Twelve small pistons and a lead screw enter the pump block of a pipette through its top face. A cover there keeps the seals in and takes the screw's thrust. Positions are from the screw's axis.

- Block: 27 x 20 mm with 4 mm corner radii, in a seat 27.2 x 20.2 mm. The case leaves 2.6 mm above it.
- Pistons: 1.2 mm, in two rows 6.5 mm either side of the axis, at ±1.9, ±5.7 and ±9.5 mm along them. They must find their own centre in the seals.
- Seals: O-rings of 1 mm cord in open pockets 2.95 mm wide and 1.1 mm deep.
- Screw: 3 mm, turning. Its collar pushes up with 22 N through a washer 7 mm across.
- Springs: two, 4 mm outside, pass through at ±10.3 mm on the long centre line.
- Block threads: four M2, at ±6.4 mm along and ±2.3 mm across.
- Autoclave: 121 °C, 20 minutes.
- One per pump, 2,000 a year.

This is a flat plate with nineteen holes, 2.5 mm thick to use the height available. The 22 N from the screw bends it between the M2 screws, 12.8 mm apart. Across the central hole the stress is 4 MPa (70 N mm / 17.2 mm³). The plate bows by about 0.015 mm (22 N x (12.8 mm)³ / (48 x 3,000 MPa x 21.5 mm⁴)), so it stays flat on the seals without ribs.

The piston holes are 1.6 mm. That leaves up to 0.2 mm a side, so each piston is centred by its O-ring and does not scrape on the plate, as long as the plate itself is centred. The hole is still small enough to cover the ring's cord and keep it from being drawn out or rolling as the piston rises.

The middle hole is 3.5 mm, which clears the turning screw by 0.22 mm a side at its narrow end if the plate is centred, and leaves the washer a broad seat at 0.8 MPa. The springs pass through 4.4 mm holes.

Only the M2 screws place the plate, so their holes are a close 2.2 mm. Holes of 2.4 mm would let it sit 0.17 mm off, which uses up all the pistons' room at the narrow ends of their holes. With 2.2 mm the plate can sit only 0.07 mm off, which leaves the pistons 0.1 mm and the screw 0.15 mm. A middle hole of 3.3 mm would leave the screw only 0.05 mm.

PEI keeps its shape at 121 °C. Every hole runs straight through with a slight taper, so a simple two-part mould makes them all at once.

The model, in CadQuery:

```python
"""Cylinder cap."""

from math import radians, tan
import cadquery as cq

DRAFT = 1
FINE_DRAFT = 0.6
CHANNELS = 12
BLOCK = (27, 20, 22)
BLOCK_R = 4
CAP_T = 2.5
PISTON_D = 1.2
BORES = [((k % 6 - 2.5) * 3.8, 6.5 if k < 6 else -6.5) for k in range(CHANNELS)]
CAP_SCREWS = [(n, z) for n in (-6.4, 6.4) for z in (-2.3, 2.3)]
GUIDE_N = 10.3
SPRING_POCKET = (4.3, 13)
SCREW_D = 3
PISTON_FLOAT = 0.4


def peg(d, length, draft):
    """A round of diameter d that narrows on the way by the draft."""
    return cq.Solid.makeCone(d / 2, d / 2 - length * tan(radians(draft)), length)


def guides():
    return [(side * GUIDE_N, 0) for side in (-1, 1)]


cap = (
    cq.Workplane("XY")
    .rect(*BLOCK[:2])
    .extrude(CAP_T, taper=DRAFT)
    .edges("not #Z")
    .fillet(BLOCK_R)
)
# the cap screws alone centre the cap, so their holes fit closely
for places, d in ((BORES, PISTON_D + PISTON_FLOAT), (CAP_SCREWS, 2.2), (guides(), SPRING_POCKET[0] + 0.1), ([(0, 0)], SCREW_D + 0.5)):
    hole = peg(d, CAP_T, FINE_DRAFT)
    cap = cap.cut(cq.Workplane("XY").pushPoints(places).eachpoint(lambda loc: hole.moved(loc)))

result = cap
```
